- Covers the upright seam on each side of a wafer robot's column, and clamps the edges of the front and rear covers to a side post.
- Heights are from the deck; y is from the turning axis, rearward.
- Covers: 1.5 mm sheet, outer faces 250 mm apart, edges at y −0.5 and 0.5, from 15.5 to 507.2 mm high. At each of the strip's three screws the edges are notched to a 7 mm round opening on y 0.
- Post behind them: y −28 to 6, with threads on y 0: M4 at 60 and 280 mm, M5 at 490 mm.
- Room: the column, screw heads included, must stay within a 300 mm square, so 25 mm is free on each side.
- Clamping load only. It is removed every half year and wiped with alcohol.
- Class 1 clean air, 15 to 35 °C.
- Two per robot: 600 a year.

The rear cover overlaps the post by only 5.5 mm, so its edge needs a stiff bar over it and not just a few screws. A flat strip does this for both covers at once.

It is 40 mm wide, which puts 19.5 mm over each cover's edge, and 490.5 mm long, so it hides nearly the whole seam.

Thickness is 3 mm. The two lower screws are countersunk M4, whose heads are 2.5 mm deep; they would not sink into the covers' own 1.5 mm sheet. Twice the thickness also makes the strip eight times as stiff over the 220 mm between screws. The top hole is a plain 5.5 mm for the M5 screw.

The part is laser cut from 5052 sheet with no bends, and its countersunk holes are drilled in a jig. Across both strips the column measures 256 mm, or 266 mm over the top screws' heads, inside the 300 mm allowed.

The model, in CadQuery:

```python
"""Seam strip. Clamps the edges of both covers to a side post. Its inner face is x = 0; its lower end is z = 0, 15.5 mm above the deck."""

import cadquery as cq

CLEAR = {2: 2.4, 2.5: 2.9, 3: 3.4, 4: 4.5, 5: 5.5, 6: 6.6, 8: 9}

BASE_T = 15
COVER_Z0 = BASE_T + 0.5
COVER_LOW_Z = 60
STRIP_W, STRIP_T, STRIP_Z1, STRIP_SCREW_Z = 40, 3, 506, 490
STRIP_FLUSH_Z = [COVER_LOW_Z, 280]


def countersink(body, places, m):
    """For ISO 10642 heads, 2.24 d across."""
    return body.pushPoints(places).cskHole(CLEAR[m], 2.24 * m, 90)


STRIP_SCREW, STRIP_FLUSH_SCREWS = ([(0, z - COVER_Z0) for z in heights] for heights in ([STRIP_SCREW_Z], STRIP_FLUSH_Z))

strip = (
    cq.Workplane("XY")
    .box(STRIP_T, STRIP_W, STRIP_Z1 - COVER_Z0, centered=(False, True, False))
    .copyWorkplane(cq.Workplane("YZ", origin=(STRIP_T, 0, 0)))
    .pushPoints(STRIP_SCREW)
    .hole(CLEAR[5])
)
strip = countersink(strip, STRIP_FLUSH_SCREWS, 4)

result = strip
```
